- Closes the hatch under a drone's port wing and carries the servo that moves the elevon, so that both come out together.
- Datum: x forward from the elevon's hinge line, z outboard from the push rod's centre, y down from the hinge line.
- Opening in the lower skin: x 46 to 105.5, z -62 to +16, corners R2.
- Seat: a frame at y 10, with M3 threads at x 54 and 98, z -56 and +10.
- The wing's surface lies about 4 mm below the seat at the front edge and 1.5 mm at the rear, and must stay smooth.
- Servo: case 40.4 x 20 mm, lying on its side from x 55.9 to 96.3, output toward the tip at x 66. Its ears have four holes, 49.5 x 10, with their undersides at z -19.6. The 22 mm arm, 7 mm wide and from z -6.5 to -3, hangs out below the wing and swings 20° each way.
- Stalled, the servo gives 3.2 N m, or 145 N in the push rod.
- Outdoors; 30 a year.

One face has to follow the wing while the other carries a servo on its side. Sintered PA12 gives both in one piece without a tool, and it is painted like the wing.

The plate is 58.9 x 77.4 mm, which leaves 0.3 mm round the opening. Its inside is flat, on the frame's seat, and the servo's case lies on it. Its outside is the wing's own surface, so it thins from about 4 mm in front to 1.5 mm at the rear.

Two lugs, 8 mm thick, rise beside the case under the servo's ears. Pilot holes of 2.6 mm take 3.5 mm tapping screws.

The arm passes through a slot 23 x 5.5 mm, long enough for its swing and 1 mm clear of it on each side.

Four M3 screws hold the cover, with 1.6 mm of wall under their heads. The front heads are sunk; the rear ones stand a little over 1 mm out, because the cover is thin there. With the servo stalled, the rod's 145 N acts 12 mm below the seat and pulls on one pair of screws with 145 x 12 / 44 = 40 N.

The part in CadQuery (millimetres):

```python
"""Port servo cover, as it lies in the wing: x outboard, y aft and z up from the leading edge of the wing's root. ELEVON_LINK is the brief's datum."""

import math
import cadquery as cq

PILOT = 2.6
POLES = [(0, 0, 0), (0, 0.29, 0), (0.1, 0.57, 0.6), (0.3, 0.63, 1.5), (0.6, 0.47, 1.25), (1, 0, 0)]
EDGE = 0.6  # half of the trailing edge
PANEL = 1858
WING = ([(0, 0, 422, 0.12), (PANEL, 540, 207, 0.12)], 0.015)  # rows, camber
ELEVON_SPAN = (897, 1783)
ELEVON_CHORD = 60
ELEVON_Z = 2.4
HORN_AT = 450
SERVO_HATCH, SERVO_HATCH_X, SERVO_HATCH_Z, COVER_FLOOR = ((46, 105.5), (-62, 16)), (54, 98), (-56, 10), 1.6  # in the linkage's frame
SERVO_CASE = (40.4, 20)
SERVO_AXIS = 10.1
SERVO_HOLES = (49.5, 10)
ARM_TOP = 16.6
BALL = 6
LINK = 66
LUG = 8


def between(rows, at):
    """The row at that station, on straight lines between the two given rows."""
    first, last = rows
    t = (at - first[0]) / (last[0] - first[0])
    return [a + t * (b - a) for a, b in zip(first, last)]


def slab(xs, ys, zs):
    """A block between those limits."""
    limits = (xs, ys, zs)
    return cq.Workplane(origin=tuple(sum(v) / 2 for v in limits)).box(*(abs(b - a) for a, b in limits))


def about(middle, size):
    return middle - size / 2, middle + size / 2


def foil_poles(foil, span, side):
    rows, camber = foil
    _, lead, chord, thick = between(rows, span)
    return [(lead + u * chord, chord * (side * thick * a + camber * b) + side * EDGE * u) for u, a, b in POLES]


def chord_at(foil, span, share):
    rows, _ = foil
    _, lead, chord, _ = between(rows, span)
    return lead + share * chord


def foil_section(foil, span):
    upper, lower = ([cq.Vector(span, y, z) for y, z in foil_poles(foil, span, side)] for side in (1, -1))
    return cq.Wire.assembleEdges([
        cq.Edge.makeBezier(upper),
        cq.Edge.makeLine(upper[-1], lower[-1]),
        cq.Edge.makeBezier(lower),
    ])


def whole_foil(foil, spans):
    return cq.Solid.makeLoft([foil_section(foil, span) for span in spans], True)


TRAILING_SWEEP = math.degrees(math.atan2(chord_at(WING, PANEL, 1) - chord_at(WING, 0, 1), PANEL))
SLANT = 1 / math.cos(math.radians(TRAILING_SWEEP))
HINGE_LINE = cq.Location(
    (ELEVON_SPAN[0], chord_at(WING, ELEVON_SPAN[0], 1) - ELEVON_CHORD * SLANT, ELEVON_Z), (0, 0, TRAILING_SWEEP)
)  # on the wing
ELEVON_LINK = HINGE_LINE * cq.Location(cq.Plane(origin=(HORN_AT, 0, 0), xDir=(0, -1, 0), normal=(1, 0, 0)))
SERVO_ON_LINK = cq.Location((LINK, 0, -ARM_TOP - BALL / 2), (0, 0, 180))


def servo_lugs():
    """Two lugs under a servo's ears, with pilot holes."""
    middle = SERVO_AXIS - SERVO_CASE[0] / 2
    return (
        cq.Workplane(origin=(middle, 0, -LUG))
        .rarray(SERVO_CASE[0] + 9.3, 1, 2, 1)
        .rect(8.7, SERVO_CASE[1])
        .extrude(LUG)
        .faces(">Z")
        .workplane(origin=(middle, 0, 0))
        .rarray(*SERVO_HOLES, 2, 2)
        .hole(PILOT)
    )


def servo_hatch(gap, ys):
    """A plug for the opening under the elevon's servo, in the linkage's frame."""
    (x0, x1), (z0, z1) = SERVO_HATCH
    return slab((x0 + gap, x1 - gap), ys, (z0 + gap, z1 - gap)).edges("|Y").fillet(2)


COVER_SEAT = SERVO_CASE[1] / 2

# in the linkage's frame: x forward, y down and z outboard
cover = (
    servo_hatch(0.3, (COVER_SEAT, COVER_SEAT + 10))
    .intersect(cq.Workplane(obj=whole_foil(WING, (1200, 1500)).moved(ELEVON_LINK.inverse)))
    .union(cq.Workplane(obj=servo_lugs().val().moved(SERVO_ON_LINK)))
    .cut(slab(about(LINK, 23), (5, 20), (-BALL / 2 - 4.5, 1 - BALL / 2)))  # slot for the arm
)

# screw holes, with their heads sunk from below
screws = cq.Workplane("ZX", origin=(sum(SERVO_HATCH_X) / 2, COVER_SEAT + COVER_FLOOR + 6, sum(SERVO_HATCH_Z) / 2))
cover = (
    cover.copyWorkplane(screws)
    .rarray(SERVO_HATCH_Z[1] - SERVO_HATCH_Z[0], SERVO_HATCH_X[1] - SERVO_HATCH_X[0], 2, 2)
    .cboreHole(3.4, 6.4, 6)
)

result = cq.Workplane(obj=cover.val().moved(ELEVON_LINK))
```
